Body of a linear module that lies on a machine bed and guides a 20 kg load. Datum: middle of the underside; x runs from the outer face of the motor-end plate.

- Two rails, 15 wide and 400 long, from x = 87, centred at y = ±36, undersides at z = 16; M4 every 60 from x = 107. They must lie straight.
- Screw bearing seat: feet at z = 12, |y| = 11.7 to 24, up to x = 81; M4 at x = 40 and 71, y = ±17.5; 4 mm dowels at (24, 17.5) and (55, −17.5). It pushes with up to 2,160 N along x.
- End plates, inner faces at x = 12 and 488; M4 at y = ±61, z = 19 and y = ±49, z = 8.
- Bed: M6 from below at x = 70, 190, 310 and 430, y = ±50.
- Three sensors on the face y = −67.5 at z = 39, adjustable along x.
- Guide blocks reach |y| = 53. The carriage's wings pass above z = 52.
- 300 a year.

Everything but the holes runs the full length, so the base is a 6063-T6 extrusion, sawn to 476 mm between the end plates. Only the rail seats and the floor under the bearing seat need accuracy. They are extruded with stock and skimmed, together with a 2 mm high shoulder on the inner side of each rail seat; the rail is pushed against it and so lies straight.

The floor is 12 mm thick, which gives the M6 bed screws two diameters of thread. The walls are 10.5 mm thick and 48 high. That keeps them 4 mm from the blocks and 4 mm under the wings, and leaves metal for the M4 end screws. A T-groove with a 3.4 mm mouth takes M3 square nuts, so the sensors slide to their places.

Thrust enters through the dowels. One alone would carry 2,160 / 12.6 = 171 N/mm² in shear, before counting the grip of the four M4. A hollow rib stands between the feet of the bearing seat.

CAD program (CadQuery, mm):

```python
"""X base."""

import math
import cadquery as cq

SIDES = (1, -1)
PITCH = {3: 0.5, 4: 0.7, 5: 0.8, 6: 1.0}
DRILL_POINT = 140
LEAD_IN = 0.5
DOWEL_D = 4
DOWEL_DRILL = 3.9
DOWEL_DEPTH = 6.5
LOCKNUT_AT, LOCKNUT_LENGTH = 52, 8  # ZM10, locked by two radial set screws
SPACER_AT = LOCKNUT_AT + LOCKNUT_LENGTH
SPACER_LENGTH = 5
BEARING_AT = SPACER_AT + SPACER_LENGTH
BEARING_WIDTH = 8
PAIR_END = BEARING_AT + 2 * BEARING_WIDTH
SEAT_LENGTH = 20
SEAT_BOLT = 17.5
SEAT_FOOT_BOLT_AT = 40
SEAT_PINS_AT, SEAT_PIN_SUNK = (24, 55), 1
RIB_HALF, RIB = 11.5, 4
END_PLATE = 12
SLOT_MOUTH, SLOT_LIP, SLOT_WIDTH, SLOT_DEPTH = 3.4, 1.6, 6.2, 4.6  # for DIN 562 M3 square nuts
BAND = 0.6
SEAT_SHOULDER = 2
LENGTH, HALF, WALL, INNER, FLOOR, SLOT, GROOVE = 500, 67.5, 48, 57, 12, 8, 39
RAIL, SEAT, RAIL_FROM, RAIL_LENGTH, RAIL_HOLES = 36, 16, 87, 400, 7
RAIL_W, RAIL_PITCH, RAIL_BOLT = 15, 60, 4
PORTS = [(61, 19), (49, 8)]
TAIL = LENGTH - END_PLATE
BENCH_ROW, BENCH_FIRST, BENCH_PITCH = 50, 70, 120  # M6 from below


def t_slot(z):
    lip, floor = HALF - SLOT_LIP, HALF - SLOT_DEPTH
    lower = [(HALF, -SLOT_MOUTH / 2), (lip, -SLOT_MOUTH / 2), (lip, -SLOT_WIDTH / 2), (floor, -SLOT_WIDTH / 2)]
    return [*[(y, z + dz, 0.4) for y, dz in lower], *[(y, z - dz, 0.4) for y, dz in reversed(lower)]]


def mirrored(half):
    return [*half, *[(-a, *rest) for a, *rest in reversed(half)]]


def base_body():
    """The extruded channel."""
    band = [(HALF, SLOT + 5), (HALF - BAND, SLOT + 6), (HALF - BAND, GROOVE - 6), (HALF, GROOVE - 5)]
    shoulder, edge, ridge = RAIL - RAIL_W / 2, RAIL + RAIL_W / 2 + 1, SEAT + SEAT_SHOULDER
    seat = [(edge, FLOOR), (edge, SEAT), (shoulder, SEAT), (shoulder, ridge), (shoulder - 3, ridge, 0.5), (shoulder - 3, FLOOR)]
    half = [(HALF, 0, 1), *t_slot(SLOT), *band, *t_slot(GROOVE), (HALF, WALL, 2), (INNER, WALL, 1),
            (INNER, FLOOR, 0.5), *seat, (RIB_HALF, FLOOR), (RIB_HALF, FLOOR + RIB, 1)]
    points = mirrored(half)
    body = cq.Workplane("YZ", origin=(END_PLATE, 0, 0)).polyline([p[:2] for p in points]).close().extrude(TAIL - END_PLATE)
    for radius in sorted({p[2] for p in points if len(p) > 2}):
        corners = [p[:2] for p in points if p[2:] == (radius,)]
        body = (
            body.edges("|X")
            .filter(lambda e: any(math.dist((e.Center().y, e.Center().z), c) < 1e-4 for c in corners))
            .fillet(radius)
        )
    duct = (
        cq.Workplane("XY", origin=((END_PLATE + TAIL) / 2, 0, (FLOOR + RIB) / 2))
        .box(TAIL - END_PLATE, 16, 8)
        .edges("|X")
        .fillet(2)
    )
    return body.cut(duct)


def holes(plane, points, profile):
    """Round holes through (diameter, depth)."""
    corners = [(0, 0), *[(d / 2, -depth) for d, depth in profile]]
    cutter = cq.Workplane("XZ").polyline(corners).close().revolve(360, (0, 0, 0), (0, 1, 0)).val()
    return cq.Workplane(plane).pushPoints(points).eachpoint(lambda place: cutter.moved(place), True)


def drilled(points, d, depth):
    return cq.Workplane("XY").pushPoints(points).circle(d / 2).extrude(depth)


def drill_point(d, depth):
    return [(d, depth), (0, depth + d / 2 / math.tan(math.radians(DRILL_POINT / 2)))]


def tapped(plane, points, size, depth):
    """A blind thread, drilled three pitches deeper."""
    core = size - PITCH[size]
    return holes(plane, points, [(size, 0), (size, depth), (core, depth), *drill_point(core, depth + 3 * PITCH[size])])


def dowel_holes(plane, points, depth=DOWEL_DEPTH):
    return holes(plane, points, [(DOWEL_D + 2 * LEAD_IN, 0), (DOWEL_D, LEAD_IN), (DOWEL_D, depth), (DOWEL_DRILL, depth),
                                 *drill_point(DOWEL_DRILL, depth + 0.6)])


first = RAIL_FROM + (RAIL_LENGTH - (RAIL_HOLES - 1) * RAIL_PITCH) / 2
rail_holes = [(first + k * RAIL_PITCH, side * RAIL) for side in SIDES for k in range(RAIL_HOLES)]
seat_bolts = [(x, side * SEAT_BOLT) for x in (SEAT_FOOT_BOLT_AT, PAIR_END - SEAT_LENGTH / 2) for side in SIDES]
# They line the bearing seat up with the rails, and pass the thrust to the base.
seat_pins = [(x, side * SEAT_BOLT) for x, side in zip(SEAT_PINS_AT, SIDES)]
mounts = [(BENCH_FIRST + k * BENCH_PITCH, side * BENCH_ROW) for k in range(4) for side in SIDES]
port_holes = [(side * y, z) for y, z in PORTS for side in SIDES]

floor_plane = cq.Plane((0, 0, FLOOR), (1, 0, 0), (0, 0, 1))
front = cq.Plane((END_PLATE, 0, 0), (0, -1, 0), (-1, 0, 0))
back = cq.Plane((TAIL, 0, 0), (0, 1, 0), (1, 0, 0))

result = (
    base_body()
    .cut(drilled(rail_holes, RAIL_BOLT, SEAT))
    .cut(drilled(seat_bolts, 4, FLOOR))
    .cut(dowel_holes(floor_plane, seat_pins, DOWEL_DEPTH - SEAT_PIN_SUNK))
    .cut(drilled(mounts, 6, FLOOR))
    .cut(tapped(front, port_holes, 4, 10))
    .cut(tapped(back, port_holes, 4, 10))
)
```
